A telescopic boom needs a collar round the mouth of its outer section. It stiffens the mouth and anchors the cylinder that pushes the next section out. One per machine, 60 a year.

Take the section's axis as datum, looking along it. The section is six-sided outside: upright sides at 70, slanted faces at 96 with normals 30° off vertical, and side corners rounded to 32.

The cylinder's threaded neck, M42 and 40 long, passes through at 50 to the right and 130 up. A nut 60 across and 12 thick clamps it from the front. The cylinder loads the collar along the boom with up to 56.5 kN.

A second cylinder, 70 in diameter, slides past at 44 to the left and 150 up and must not touch. The welded section may be slightly out of shape, and the collar still has to go on. It lives outdoors.

The cylinder pulls on a tongue that stands up from the section, so bending at the tongue's root sets the thickness. The neck lies 41.6 mm off the slanted face: 56,500 × 41.6 = 2.35 kN·m. Over a root about 95 mm wide, 25 mm plate sees some 240 MPa. At 20 mm it would be about 370, above the yield of S355. Plate and nut together take 37 of the neck's 40 mm.

Everything lies in one plane, so it is a single laser-cut plate with a 42.5 mm hole for the neck. The nut's seat stays on the plate all round.

The rim reaches 12 mm out from the section. Less the gap, its straight parts are 11.9 mm wide at the top, 11.2 mm at the sides and 10.5 mm below. Only the right side rises into the tongue; on the left the rim stays low and passes the second cylinder with about 9 mm to spare.

The opening is 0.8 mm larger than the section and set 0.8 mm lower. The collar hangs on the two upper faces, which locates it, and the weld bridges the gap at the others.

The model, in build123d:

```python
"""Outer collar. It hangs on the upper faces of its section, and the weld bridges the gap to the others."""

import math
from build123d import *

BOOM_HALF = 70
BOOM_FLAT = 96
BOOM_T, BOOM_BEND = (8, 6, 6), (24, 18, 18)
PAD_T = 6
PAD_PLAY = 0.5
SHIM_T = 1
NEST = [sum(BOOM_T[:k]) + k * (SHIM_T + PAD_T + PAD_PLAY) for k in range(3)]
COLLAR_T = 25
COLLAR_RIM = 12
COLLAR_GAP = 0.8
RAMS = [(-50, 130), (44, 150)]
CLEAR = {4: 4.5, 5: 5.5, 6: 6.6, 8: 9, 10: 11, 12: 13.5, 16: 17.5}
ARC, CUT = "arc", Mode.SUBTRACT


def contour(*corners):
    """A face through corners (u, v). (u, v, radius) rounds the corner; (u, v, ARC) bows a side through that point."""
    points, runs, edges = [Vector(*c[:2]) for c in corners], [], []
    for k, (corner, p) in enumerate(zip(corners, points)):
        if len(corner) == 3 and corner[2] != ARC:
            a, b = (points[k - 1] - p).normalized(), (points[(k + 1) % len(points)] - p).normalized()
            half, r = math.radians(a.get_angle(b)) / 2, corner[2]
            runs.append([p + a * (r / math.tan(half)), p + (a + b).normalized() * (r / math.sin(half) - r), p + b * (r / math.tan(half))])
        else:
            runs.append([p])
    for k, run in enumerate(runs):
        after = (k + 1) % len(runs)
        if len(run) == 3:
            edges.append(Edge.make_three_point_arc(*run))
        if ARC in corners[k]:
            edges.append(Edge.make_three_point_arc(runs[k - 1][-1], run[0], runs[after][0]))
        elif ARC not in corners[after] and (run[-1] - runs[after][0]).length > 1e-6:
            edges.append(Edge.make_line(run[-1], runs[after][0]))
    return Face(Wire(edges))


def mirrored(*corners):
    """The corners of one half, and those of its mirror image in u."""
    return [*corners, *((-c[0], *c[1:]) for c in corners[::-1] if c[0])]


def discs(d, *points, mode=Mode.ADD):
    with Locations(*points):
        Circle(d / 2, mode=mode)


def holes(d, *points):
    discs(d, *points, mode=CUT)


def hex_corners(section, inset=0.0):
    """Ridge and side corner (y, z) of a boom section's outside, or of what lies inset from it."""
    half, flat = BOOM_HALF - NEST[section] - inset, BOOM_FLAT - NEST[section] - inset
    return (0, flat / math.cos(math.pi / 6)), (half, (flat - half / 2) / math.cos(math.pi / 6))


def hex_outline(section, gap):
    ridge, corner = hex_corners(section, -gap)
    bend = BOOM_BEND[section] + BOOM_T[section] + gap
    return contour(*mirrored((*ridge, 3), (*corner, bend), (corner[0], -corner[1], bend), (0, -ridge[1], 3)))


section = 0

ridge, corner = hex_corners(section, -COLLAR_RIM)
(y0, z0), (y1, z1) = RAMS
crown = [[(corner[0], -corner[1], 20), (*corner, 20), (0, ridge[1], 10), (y0 + 24, z0 + 38, 30), (-corner[0], z0 + 38, 30)],
         [(corner[0], -corner[1], 20), (*corner, 20), (y1 + 36, corner[1] + 30, 30), (y1 + 36, z1 + 40, 34),
          (y0 - 36, z0 + 34, 34), (y0 - 36, corner[1] + 25, 30), (-corner[0], corner[1] - 5, 30)],
         [(y1 + 22, 7 - corner[1], 20), (y1 + 22, z1 + 24, 22), (y1 - 22, z1 + 24, 22), (-corner[0], corner[1] + 20, 20)]][section]
with BuildPart() as part:
    with BuildSketch(Plane.YZ):
        add(contour((-corner[0], -corner[1], 20), (0, -ridge[1], 20), *crown))
        add(Pos(0, -COLLAR_GAP) * hex_outline(section, COLLAR_GAP), mode=CUT)
        if section < 2:
            holes(42.5, RAMS[section])
        if section > 0:
            holes(CLEAR[16], RAMS[section - 1])
    extrude(amount=COLLAR_T)

result = part.part
```
